Two of these blocks hold the pin at the end of a hexapod leg, one on each side of the joint. Datum: the pin's axis, and the block's inner face, 21 mm from the joint's centre.

- Holds the outer ring of a taper roller bearing, 35 mm outside and 10 mm wide, its back 2.5 mm from the inner face. A 21 mm spacer turns inside the block behind it.
- Stands on the leg's end face: a notch with its floor 27 mm from the pin axis, 2 mm deep and 41.04 mm wide, closed at the inner face.
- Two M5×16 screws, class 12.9, come through 7.5 mm of the leg's end, at ±15.5 mm across and 7.5 mm from the inner face.
- On the far side of the pin, the opposite member's face is 19 mm from the pin axis. A pocket in it, 30 mm wide across the pin and reaching 37 mm from the joint's centre, has its floor at 24.5 mm. The joint swings ±6° both ways.
- Load: 4 kN peak in work, and 12.5 kN if the leg stalls, towards or away from the leg.
- 144 a year.

The far side sets the shape. At 6° of swing the block's outer face, 34 mm from the joint's centre, dips 34 × sin 6° = 3.6 mm. An arch of 20.5 mm radius then reaches 24.1 mm and still clears the pocket's floor at 24.5 mm. At the pocket's edges, 15 mm to each side, it reaches 14 + 3.6 = 17.6 mm and clears the 19 mm face.

That arch leaves 3 mm of wall round the bearing, so I use 42CrMo4, quenched and tempered, milled from a block. If the leg stalls, the wall's two sides carry 12500 / (2 × 3 × 10.5) = 198 MPa, against a yield point of at least 650 MPa. The two screws then take 6.3 kN each, less than half their proof load of 13.8 kN. The bore is 34.98 mm for a press fit. A 2.5 mm lip with a Ø30 opening backs the ring and clears the spacer. With 10.5 mm for the 10 mm ring, the block is 13 mm thick.

The sides run straight down from the arch, 41 mm wide, and key into the notch with 0.04 mm of play. The M5 threads are 10 mm deep for 8.5 mm of screw. Chamfers on the sole lead it into the notch.

The model, in CadQuery:

```python
"""Leg block."""

from math import cos, radians
import cadquery as cq

PITCH = {3: 0.5, 4: 0.7, 5: 0.8, 6: 1, 8: 1.25, 10: 1.5}
LEAD_IN = 0.5
TAPER_OD = 35
TAPER_SEAT_D = TAPER_OD - 0.02  # N7
BLOCK_IN = 21  # from the joint's centre to a block's inner face
BLOCK_T, BLOCK_ARCH = 13, 41
BLOCK_LIP_D, BLOCK_LIP_T = 30, 2.5  # behind the outer ring
BLOCK_THREAD, BLOCK_SCREW_L, BLOCK_GRIP = 5, 16, 7.5  # the grip is the thickness of the leg's end under the screw heads
BLOCK_SCREW_R = 28.5
BLOCK_TAP_L = BLOCK_SCREW_L - BLOCK_GRIP + 1.5
LEG_PIN_H, LEG_BLOCK_PITCH = 27, 31


def pair(pitch):
    return [(-pitch / 2, 0), (pitch / 2, 0)]


def drilled_depth(size, depth):
    return depth + 3 * PITCH[size]


def tapped(body, plane, places, size, depth):
    """Blind threads, with the tap drill's hole below them."""
    drill_d = round(size - PITCH[size], 1)
    thread = cq.Workplane(plane).pushPoints(places).circle(size / 2).extrude(-depth)
    drill = cq.Workplane(plane).pushPoints(places).circle(drill_d / 2).extrude(-drilled_depth(size, depth))
    return body.cut(thread).cut(drill)


def block_outline(height, width):
    """Seen along the pin, which lies at the origin; the sole is toward -y."""
    r = width / 2
    return (
        cq.Workplane("XY")
        .moveTo(r, 0)
        .threePointArc((0, r), (-r, 0))
        .lineTo(-r, -height + LEAD_IN)
        .lineTo(-r + LEAD_IN, -height)
        .lineTo(r - LEAD_IN, -height)
        .lineTo(r, -height + LEAD_IN)
        .close()
    )


def bearing_block(height, width):
    """Its inner face is z = 0; the bearing goes in from the other."""
    block = (
        block_outline(height, width)
        .extrude(BLOCK_T)
        .faces(">Z")
        .workplane(origin=(0, 0, 0))
        .hole(TAPER_SEAT_D, BLOCK_T - BLOCK_LIP_T)
        .faces(">Z")
        .edges(cq.selectors.RadiusNthSelector(0))
        .chamfer(LEAD_IN)
        .faces(">Z")
        .workplane(origin=(0, 0, 0))
        .hole(BLOCK_LIP_D)
    )
    # lead-in against the notch's end
    side = 2 * LEAD_IN * cos(radians(45))
    lead_in = (
        cq.Workplane("XY")
        .box(width, side, side)
        .rotate((0, 0, 0), (1, 0, 0), 45)
        .translate((0, -height, 0))
    )
    return block.cut(lead_in)


sole = cq.Plane(origin=(0, -LEG_PIN_H, BLOCK_SCREW_R - BLOCK_IN), xDir=(1, 0, 0), normal=(0, -1, 0))

block = bearing_block(LEG_PIN_H, BLOCK_ARCH)
result = tapped(block, sole, pair(LEG_BLOCK_PITCH), BLOCK_THREAD, BLOCK_TAP_L)
```
